Two lift chains of a forklift mast end here, and so does a hose manifold. Sizes in mm, from the chain line and the mast's middle.

- Chains: M20 studs on the chain line, at ±105, each pulling up with 18 kN.
- Above: a flat steel collar whose front edge is 16.5 behind the chain line. Four M16 bolts come down through it, 46.5 behind the line, at ±105 and ±147.
- Below: the manifold, held by two M8 screws, 23 behind the line, at ±62. Its three standpipes, 20 in diameter, rise on the line at -32, 0 and 32.
- Room: from 26.5 ahead of the line, carriage plates slide past with inner faces at ±182.
- The chains must be removable with the mast standing.
- 100 a year.

The chains pull upward, so the plate goes under the collar and the pull presses it home. The bolts only stop it from tipping about the collar's front edge: 18 kN x 16.5 / 30 = 9.9 kN for each pair of M16.

The plate is S355, 25 mm thick and laser cut. Each chain bends it with 18 kN x 16.5 mm = 0.3 kN·m. Even if only 60 mm of width helps, that is 47 MPa. The plate is also thick enough to be tapped for the M16 bolts, so no nuts are needed below, where the manifold hangs.

It measures 350 mm across, which leaves 7 mm to the sliding carriage plates on each side. A notch 94 mm wide, open to the front, lets the standpipes through with 5 mm beside the outer ones. The chain studs pass 22 mm holes, so they can be adjusted with their own nuts.

CAD program (CadQuery, mm):

```python
"""Anchor plate. The chains pull it up against the top collar, and the hoses pull their manifold up against it.

x runs forward, with the chain line at x = REAR_STRAND (2083.45); y = 0 is the mast's middle, and z = 0 the plate's underside.
"""

import cadquery as cq

SIDES = (-1, 1)
CLEAR = {3: 3.4, 4: 4.5, 5: 5.5, 6: 6.6, 8: 9, 10: 11, 12: 13.5, 16: 17.5, 20: 22}  # ISO 273 medium
MAST_X = 2167.5
COLLAR_T = 25
COLLAR_REAR = 2005
SHEAVE_D = 150
CHAIN_Y = 105
CHAIN_D = 18.1  # height of the plates of a leaf chain BL646, ISO 4347
STRAND = (SHEAVE_D + CHAIN_D) / 2
HOSE_X = COLLAR_REAR + 32
REAR_STRAND = MAST_X - STRAND
MAST_MANIFOLD_X = (HOSE_X + REAR_STRAND) / 2
ANCHOR_BOLTS = [(HOSE_X, s * y) for s in SIDES for y in (CHAIN_Y, CHAIN_Y + 42)]


def span(x0, x1, y0, y1, r):
    """A block of the plate's thickness between two pairs of edges, with its corners rounded."""
    return (
        cq.Workplane("XY")
        .center((x0 + x1) / 2, (y0 + y1) / 2)
        .rect(x1 - x0, y1 - y0)
        .extrude(COLLAR_T)
        .edges("|Z")
        .fillet(r)
    )


MANIFOLD_HOLES = [(0, s * 62) for s in SIDES]

result = (
    span(COLLAR_REAR, REAR_STRAND + 35, -175, 175, 20)
    .cut(span(REAR_STRAND - 14, MAST_X, -47, 47, 13))  # standpipes
    .faces(">Z")
    .workplane(origin=(0, 0, 0))
    .pushPoints([(REAR_STRAND, s * CHAIN_Y) for s in SIDES])
    .hole(CLEAR[20])
    .pushPoints(ANCHOR_BOLTS)
    .hole(16)
    .pushPoints([(MAST_MANIFOLD_X + x, y) for x, y in MANIFOLD_HOLES])
    .hole(8)
)
```
